- A cover for the right front flank of a pallet truck. It closes the gap between the side plate and the motor hood.
- Datum: floor level at the side plate's front edge. X runs forward, Y inward from the truck's outer side face.
- The outside should continue the side plate's face, Y 0.
- The hood's edge lies at Y 23. It passes about X 97 at z 880, X 140 at z 760, X 173 at z 620 and X 178 below z 460. Its top is near z 924.
- M8 threads behind the cover: X 52, z 758 and X 57, z 197. Their pads can be set to suit it.
- A bumper bracket is bolted on outside through four M8 threads at X 77 and 127, z 93 and 145.
- The bumper's deck is at z 75.
- Knocks from knees and pallets; 150 a year.

A large, shallow shell that takes knocks suits 3 mm ABS, thermoformed on a one-sided mould; 150 a year would not repay a steel tool. The sheet is coloured through, so scratches show less than on paint.

The front edge is an arc of radius 1,100 that starts at z 440 and leans back, which follows the hood's edge closely. The rim turns in 21 mm and stops 2 mm short of the hood. An edge radius of 40 keeps the sheet from thinning at the turn, and the top corner has 55.

The last 20 mm at the rear slope inward at 15°. The edge there lies about 5 mm behind the side plate's face, so a passing pallet does not catch it. Six holes of 9 mm are drilled in a jig after trimming; four of them let the bumper bracket clamp the cover.

The model, in CadQuery:

```python
"""Near wing: the right flank's cover, drawn as the far (left) one and mirrored.
The side plate's front edge is at x = 600, the truck's outer side face at y = -400, the floor at z = 0."""

import math
import cadquery as cq

HALF = 400
COVER_T = 3
WING_X, WING_Z, WING_RIM, WING_ROUND, WING_CORNER = (606, 792), (78, 929), 379, 40, 55
WING_SWEEP, WING_BEVEL = (440, 1100), (20, 15)  # height and radius of the front curve; width and angle of the rear bevel
WING_HOLES = ((652, 758), (657, 197))
HANGER_HOLES = [(x, z) for x in (677, 727) for z in (93, 145)]
CLEAR = {3: 3.4, 4: 4.5, 5: 5.5, 6: 6.6, 8: 9, 10: 11, 12: 13.5, 16: 17.5}


def along(y):
    """Sketch in (x, z)."""
    return cq.Workplane("XZ", origin=(0, y, 0))


def polar(r, degrees):
    return r * math.cos(math.radians(degrees)), r * math.sin(math.radians(degrees))


def block(xs, ys, zs):
    return (
        cq.Workplane("XY")
        .box(xs[1] - xs[0], ys[1] - ys[0], zs[1] - zs[0], centered=False)
        .translate((xs[0], ys[0], zs[0]))
    )


def wing_body(inset):
    """The far wing's shape before trimming, inset from its outside."""
    (knee, radius), (bevel, angle) = WING_SWEEP, WING_BEVEL
    front, top, rear = WING_X[1] - inset, WING_Z[1] - inset, WING_X[0] - 80
    lean = math.degrees(math.asin((top - knee) / (radius - inset)))
    arc = [(WING_X[1] - radius + x, knee + z) for x, z in (polar(radius - inset, a) for a in (0, lean / 2, lean))]
    depth = WING_ROUND + 5
    corner = (arc[-1][0], HALF - inset - depth / 2, arc[-1][1])
    body = (
        along(HALF - inset)
        .moveTo(*arc[0])
        .threePointArc(arc[1], arc[2])
        .lineTo(rear, top)
        .lineTo(rear, 0)
        .lineTo(front, 0)
        .close()
        .extrude(depth)
        .edges(cq.selectors.NearestToPointSelector(corner))
        .fillet(WING_CORNER - inset)
        .faces(">Y")
        .edges("not (<X or <Z)")
        .fillet(WING_ROUND - inset)
    )
    slope = cq.Plane(origin=(WING_X[0] + bevel, HALF, 0), xDir=(*polar(1, angle), 0), normal=(*polar(1, 90 + angle), 0))
    waste = cq.Workplane(slope).workplane(offset=-inset).rect(400, 2200).extrude(100)
    return body.cut(waste)


def make_far_wing():
    holes = along(HALF).pushPoints([*WING_HOLES, *HANGER_HOLES]).circle(CLEAR[8] / 2).extrude(COVER_T)
    return (
        wing_body(0)
        .cut(wing_body(COVER_T))
        .intersect(block((WING_X[0], WING_X[1] + 10), (WING_RIM, HALF + 10), (WING_Z[0], WING_Z[1] + 10)))
        .cut(holes)
    )


result = make_far_wing().mirror("XZ")
```
